- Carries the electronics of a small robot as one unit that lifts out through a hatch opening of 150 x 340 mm.
- Datum: the middle of its four standoffs; x to the left, y forward.
- M4 standoffs at (±66, ±57). A pump below leaves 7 mm free.
- On top, with centre and screw pattern:
  - controller (-20, 27), 72 x 60, M3
  - two drivers (±31, -37), 50 x 44, M3
  - fuse (41, 52), two M3, 30 apart across
  - modem (30, 108), two M3, 58 apart across
  - video sender (-38, 108), two M3, 44 apart across
  - relay, one M4 at (61, 6)
  - main switch, 12 mm neck, at (40, 32)
- The radios must stay forward of y 82, where a metal hatch begins. An axle crosses in front; its near face comes back to y 148.
- Load: under 0.5 kg, with jolts. Five a year.

Everything electrical should come out on one plate, so the hatch opening sets the width: 144 mm leaves 3 mm a side. The length is 191 mm, from y -63 to 128. The front 65 mm is a nose that carries the two radios out from under the metal hatch, and it stops 20 mm short of the axle.

I use 2 mm aluminium 5052. The nose overhangs its standoffs by 71 mm but carries only two light radios, so a flat plate is stiff enough and needs no bends. Flat also keeps the 7 mm over the pump free.

All 24 holes are cut with the outline on the laser: 4.5 mm for M4, 3.4 mm for M3 and 12.2 mm for the switch. Nothing is tapped, because 2 mm gives an M3 thread only four turns; nuts go underneath while the tray is on the bench. The corners have a 5 mm radius, so they don't catch on the hatch's seal on the way out.

The model, in build123d:

```python
"""Tray. Its nose carries the radios under the plastic foredeck.

Here y runs aft, against the brief's, and the middle of the standoffs is at (0, -112). z = 0 is the underside.
"""

from build123d import *

MODEM, MODEM_AT, SENDER, SENDER_AT, EAR = (48, 34, 17), (30, -220), (34, 28, 13), (-38, -220), 5
RADIO_SCREWS = [(x + way * (box[0] / 2 + EAR), y) for box, (x, y) in ((MODEM, MODEM_AT), (SENDER, SENDER_AT)) for way in (-1, 1)]
TRAY = (144, 126)
TRAY_T = 2
TRAY_Y = -112
TRAY_NOSE = 65
BOARD_EDGE = 4
TRAY_SCREWS = [(way * (TRAY[0] / 2 - 6), TRAY_Y + end * (TRAY[1] / 2 - 6)) for way in (1, -1) for end in (-1, 1)]
CONTROLLER, CONTROLLER_AT, DRIVER, DRIVER_AT = (80, 68), (-20, TRAY_Y - 27), (58, 52), [(way * 31, TRAY_Y + 37) for way in (1, -1)]
RELAY_SCREW = (61, TRAY_Y - 6)
SWITCH_AT = (40, TRAY_Y - 32)
FUSE_AT = (41, TRAY_Y - 52)
FUSE_EARS = 30
FUSE_SCREWS = [(FUSE_AT[0] + way * FUSE_EARS / 2, FUSE_AT[1]) for way in (-1, 1)]
CLEAR = {3: 3.4, 4: 4.5, 5: 5.5, 6: 6.6, 8: 8.5, 10: 10.5}


def board_holes(size, at=(0, 0)):
    return [(at[0] + way * (size[0] / 2 - BOARD_EDGE), at[1] + end * (size[1] / 2 - BOARD_EDGE)) for way in (-1, 1) for end in (-1, 1)]


BOARD_SCREWS = board_holes(CONTROLLER, CONTROLLER_AT) + [at for middle in DRIVER_AT for at in board_holes(DRIVER, middle)]

with BuildPart() as tray:
    with BuildSketch():
        with Locations((0, TRAY_Y - TRAY_NOSE / 2)):
            RectangleRounded(TRAY[0], TRAY[1] + TRAY_NOSE, 5)
        for d, places in ((CLEAR[4], TRAY_SCREWS + [RELAY_SCREW]), (CLEAR[3], BOARD_SCREWS + FUSE_SCREWS + RADIO_SCREWS), (12.2, [SWITCH_AT])):
            with Locations(*places):
                Circle(d / 2, mode=Mode.SUBTRACT)
    extrude(amount=TRAY_T)

result = tray.part
```
